- Connects a castor beam to one corner post of a small robot.
- Datum: the post's lower end, heights upward.
- Post: aluminium, 45 mm wide, with a central slot for M8 nuts in its outer face.
- Beam: mild-steel box, 80 mm deep and 60 mm high, running across the robot. Its top is at 6.5 mm and its bottom at −53.5 mm. Its near face lies against this part.
- The beam's height is adjusted to each greenhouse, by up to 20 mm upward.
- Worst load: 1,200 N upward, 35 mm beyond the beam's middle plane, when one trailing castor takes the whole far end over a bump.
- Concrete path, splashes, fertiliser.
- Two per robot, 40 a year.

The load acts 75 mm in front of this part, so it bends the plate as well as lifting it. With a 9.53 mm plate the lever to its middle is 79.8 mm and the moment 96 N m. The weakest section is at the lower screw, where 36 mm of width is left beside the hole: 545 mm³, so 176 MPa. A 6.35 mm plate would reach about 388 MPa, past the 235 MPa yield of S235.

Mild steel lets me weld the plate to the beam down both edges. It overlaps the beam by 54.5 mm and stops 5.5 mm above the beam's bottom. Both are powder-coated together after welding.

The outline is a laser-cut 45 × 133 mm rectangle, as wide as the post. Two 9 mm holes at 22.5 and 67.5 mm put both screws in the post's slot, above the beam, and the whole assembly slides up for adjustment.

The model, in FreeCAD:

```python
"""Beam lug. Welded to the castor beam, bolted to a corner post; y is the height above the post's lower end."""

import FreeCAD as App
import Part
from FreeCAD import Vector

THICK_PLATE = 9.53
CLEAR = {3: 3.4, 4: 4.5, 5: 5.5, 6: 6.6, 8: 9, 12: 13.5}
PROFILE = 45
HALF = PROFILE / 2
DECK_H = 320
CROSS_SCREW_HS = (HALF, 3 * HALF, DECK_H + HALF, DECK_H + 3 * HALF)
LUG_W, LUG_LOW_H, LUG_TOP_H = 45, -48, 85
CORNER_R = 3

plate = Part.makeBox(LUG_W, LUG_TOP_H - LUG_LOW_H, THICK_PLATE, Vector(-LUG_W / 2, LUG_LOW_H, 0))
corners = [
    e for e in plate.Edges
    if abs(e.BoundBox.ZLength - THICK_PLATE) < 0.01 and e.BoundBox.XLength < 0.01 and e.BoundBox.YLength < 0.01
]
plate = plate.makeFillet(CORNER_R, corners)

holes = [Part.makeCylinder(CLEAR[8] / 2, THICK_PLATE + 2, Vector(0, h, -1)) for h in CROSS_SCREW_HS[:2]]

result = plate.cut(holes)
Part.show(result)
```
